- Clamps the fixed axle of a hub motor into the underside of an aluminium carrier.
- The axle is 16 mm round with two flats 14 mm apart, and 26 mm of it lies in the carrier. The open slot is 16.2 mm wide, and the lower flat stands 0.5 mm proud of the carrier's underside.
- The underside is flat for 28 mm behind the axle's middle and further ahead. M6 threads can go anywhere in it.
- Wheel load is up to 320 N, 32 mm outside the carrier. Motor torque is up to 12 N m, and only the flats resist it.
- The wheel is changed from below with a hand tool, through an opening 68 mm long.
- Floor splashes; 400 a year.

First the clamp force. The flat is 7.75 mm wide, so 12 N m lifts one edge with about 1,550 N. The overhung wheel adds 320 × 32/26 = 394 N at the inner end. Four M6 screws at 3 N m give about 10 kN together, five times the sum.

A plain plate does the job: 6061-T6, 9.53 mm thick, laser cut and drilled. It is 26 mm wide, the length of axle in the carrier, and 56 mm long, which ends flush with the carrier and passes the opening. Four 6.6 mm holes stand 18 mm either side of the axle.

Because the flat stands proud, the plate bends between its screws. 5 kN × 16 mm is 80 N m on a section modulus of 394 mm³, or about 205 MPa against a yield of some 275. Hence the thick plate and the limit on tightening torque. Half the thickness would see four times the stress and yield.

CAD program (build123d, mm):

```python
"""Axle cap. It stands 0.5 off the carrier and presses on the axle's flat; its screws take 3 N m."""

from build123d import *

SLAB = 9.53
CLEAR = {2: 2.4, 2.5: 2.9, 3: 3.4, 4: 4.5, 5: 5.5, 6: 6.6, 8: 9}  # ISO 273 medium


def four(x, y, about=(0, 0)):
    return [(about[0] + i * x, about[1] + j * y) for i in (-1, 1) for j in (-1, 1)]


LENGTH = 550
CARRIER_R = 6
CAP_L, CAP_W, CAP_BOLTS = 56, 26, (18, 7)
CAP_SCREWS = four(*CAP_BOLTS)


def holes(d, places, on=Location()):
    with Locations(on), Locations(*places):
        Cylinder(d / 2, 2 * LENGTH, mode=Mode.SUBTRACT)


with BuildPart() as cap:
    with BuildSketch():
        RectangleRounded(CAP_L, CAP_W, CARRIER_R)
    extrude(amount=SLAB)
    holes(CLEAR[6], CAP_SCREWS)

result = cap.part
```
